A signal cable enters a motor's plastic cover through this block, which must hold and seal it. Origin: the middle of the block's place on a flat pad; z points away from the pad.

- Pad: flat from x -12.8 to 11.75 and y -10 to 10.2; window 10 x 6.5 mm at (-0.25, 0.6); 2.5 mm thread-forming screws, heads 4.4 mm, at (-8.75, -5) and (8.5, 5.75), entering the pad by 5.5 mm.
- Cable: 5.5 mm across, axis at z 5.5, leaving at (9.4, -7.15) midway between +x and -y, to pass another block.
- On the cable, inward from that point: a rubber grommet of 3.85 mm radius from 0.2 to 6.2 mm, with a 4.3 mm radius flange from 3.1 to 4.7; then a ferrule plate 9.2 wide, 8 high, at 6.3. The plate must take pull and twist.
- A 1.5 mm rubber sheet seals the pad.

Room: x ±14, y -12 to 11, z 13. Temperature 75 °C; 100,000 a year.

The block is a small hollow box with ribs, open toward the pad, so it moulds in one straight pull. PBT-GF30 V0 is stiff enough to keep the rubber squeezed at 75 °C.

It measures 24.5 x 20 mm and 11.5 mm high, with one corner cut at 45 degrees where the cable leaves; a short nose round the cable stands out 1 mm beyond those sides. The cable's slot has a radius of 3.7 mm, 0.15 mm less than the grommet, and is open at the foot: the block simply drops over the finished cable.

The wall at the mouth and a rib behind it trap the grommet's flange between them. The ferrule's plate lies just behind the rib, which takes the pull.

A rebate 1.15 mm deep squeezes the sheet by 23%, and the rim outside it stops on the pad. On the +x side the pad ends under the rim, so 0.4 mm of the rim's 0.9 mm bears there; the sheet's straight edge still lies on the pad, but the nose overhangs, and with it 0.3 mm of one corner of the sheet's tongue under the grommet. Screw seats are sunk to z 8.5 in recesses open to the corners, with a column round each 2.9 mm hole.

The model, in build123d:

```python
"""Encoder block."""

from math import cos, radians, sin, tan
from build123d import *

FRAME = 40
MOULD_DRAFT = 0.7
MOULD_FILLET = 0.5
WALL = 1.8
POWER_H = 13
POWER_RECESS_R = 3.4
OUTLET_W = 24.5
OUTLET_L = 20
OUTLET_H = 11.5
OUTLET_SCREWS, OUTLET_RECESS_R, OUTLET_SEAT_H = ((-8.75, -5), (8.5, 5.75)), 3.1, 8.5
NOSE_AT, NOSE_W, NOSE_L, NOSE_ANGLE = (9.4, -7.15), 10.8, 1.4, 45
BLOCK_DRAFT = 1
ROOF, SKIRT, BLOCK_HOLE, BLOCK_COLUMN_R = 1.6, 0.9, 2.9, 2.9
GASKET_ROOM = 1.15
GRIP_R = 3.7
GRIP_FLARE = 1.5
GROMMET_NOSE = 3
GROMMET_FLANGE = 1.8
GROMMET_TAIL = 1.4
LEAD_H = 5.5
UP = (Align.CENTER, Align.CENTER, Align.MIN)


def polar(r, angle):
    return r * cos(radians(angle)), r * sin(radians(angle))


def slope(height, angle):
    return height * tan(radians(angle))


OUTLET_MOUTH = Pos(*NOSE_AT) * Rot(0, 0, NOSE_ANGLE)


def arch(r, y, foot=0):
    """An arch round the lead, in the plane across it at y, flared toward its foot."""
    side, drop = polar(r, GRIP_FLARE)
    base = side + slope(LEAD_H + drop - foot, GRIP_FLARE)
    with BuildSketch(Plane.XZ.offset(-y)) as section:
        with BuildLine():
            Polyline((-side, LEAD_H + drop), (-base, foot), (base, foot), (side, LEAD_H + drop))
            ThreePointArc((side, LEAD_H + drop), (0, LEAD_H + r), (-side, LEAD_H + drop))
        make_face()
    return section.sketch


def grip_ribs(width):
    """The thick wall and the rib, between which the grommet's flange lies."""
    with BuildPart() as ribs:
        with BuildSketch():
            with Locations((0, GROMMET_NOSE - 0.1)):
                Rectangle(width, GROMMET_NOSE, align=(Align.CENTER, Align.MAX))
            with Locations((0, GROMMET_NOSE + GROMMET_FLANGE + 0.1)):
                Rectangle(FRAME, GROMMET_TAIL - 0.2, align=(Align.CENTER, Align.MIN))
        extrude(amount=POWER_H, taper=-MOULD_DRAFT)
    return ribs.part


def grip_slot():
    with BuildPart() as slot:
        extrude(arch(GRIP_R, -1), GROMMET_NOSE + GROMMET_FLANGE + GROMMET_TAIL + 1.5, dir=(0, 1, 0))
    return slot.part


def block_room(room_shape, rebate, screws, seat_h, around_screws, mouth, wall_w):
    """The inside of an outlet block: its room less the screw columns and ribs, with the gasket's rebate, the lead's slot and the screw holes."""
    with BuildPart() as room:
        add(room_shape)
        fillet([e for e in room.edges() if e.center().Z > 0.1], MOULD_FILLET)
        extrude(around_screws(BLOCK_COLUMN_R, 0), POWER_H, taper=-BLOCK_DRAFT, mode=Mode.SUBTRACT)
        extrude(around_screws(POWER_RECESS_R + 1.2, seat_h - ROOF), POWER_H, taper=-BLOCK_DRAFT, mode=Mode.SUBTRACT)
        with Locations(mouth):
            add(grip_ribs(wall_w), mode=Mode.SUBTRACT)
            add(grip_slot())
        extrude(rebate, GASKET_ROOM)
        with Locations(*screws):
            Cone(BLOCK_HOLE / 2 + slope(seat_h, MOULD_DRAFT), BLOCK_HOLE / 2, seat_h, align=UP)
    return room.part


def outlet_outline(inset, depth):
    """The encoder block's rectangle, its corner cut off at that depth behind the mouth."""
    with BuildSketch() as outline:
        Rectangle(OUTLET_W - 2 * inset, OUTLET_L - 2 * inset)
        with Locations(OUTLET_MOUTH * Pos(0, depth)):
            Rectangle(FRAME, FRAME, align=(Align.CENTER, Align.MAX), mode=Mode.SUBTRACT)
    return outline.sketch


def outlet_recesses(r, z):
    """Round about each screw, and open to its corner."""
    with BuildSketch(Plane.XY.offset(z)) as recesses:
        for (x, y), way in zip(OUTLET_SCREWS, (-1, 1)):
            with Locations((x + way * (OUTLET_L / 2 - r), y + way * (OUTLET_L / 2 - r))):
                RectangleRounded(OUTLET_L, OUTLET_L, r)
    return recesses.sketch


def encoder_block_skin():
    with BuildPart() as skin:
        with BuildSketch():
            add(outlet_outline(0, NOSE_L / 2))
            with Locations(OUTLET_MOUTH):
                Rectangle(NOSE_W, 2 * NOSE_L, align=(Align.CENTER, Align.MIN))
        extrude(amount=OUTLET_H, taper=MOULD_DRAFT)
        extrude(outlet_recesses(OUTLET_RECESS_R, OUTLET_SEAT_H), OUTLET_H, taper=-BLOCK_DRAFT, mode=Mode.SUBTRACT)
    return skin.part


def encoder_block_room():
    with BuildPart() as room:
        extrude(outlet_outline(WALL - 0.2, WALL), OUTLET_H - ROOF, taper=MOULD_DRAFT)
    return block_room(room.part, outlet_outline(SKIRT, NOSE_L), OUTLET_SCREWS, OUTLET_SEAT_H, outlet_recesses, OUTLET_MOUTH, FRAME)


with BuildPart() as block:
    add(encoder_block_skin())
    add(encoder_block_room(), mode=Mode.SUBTRACT)

result = block.part
```
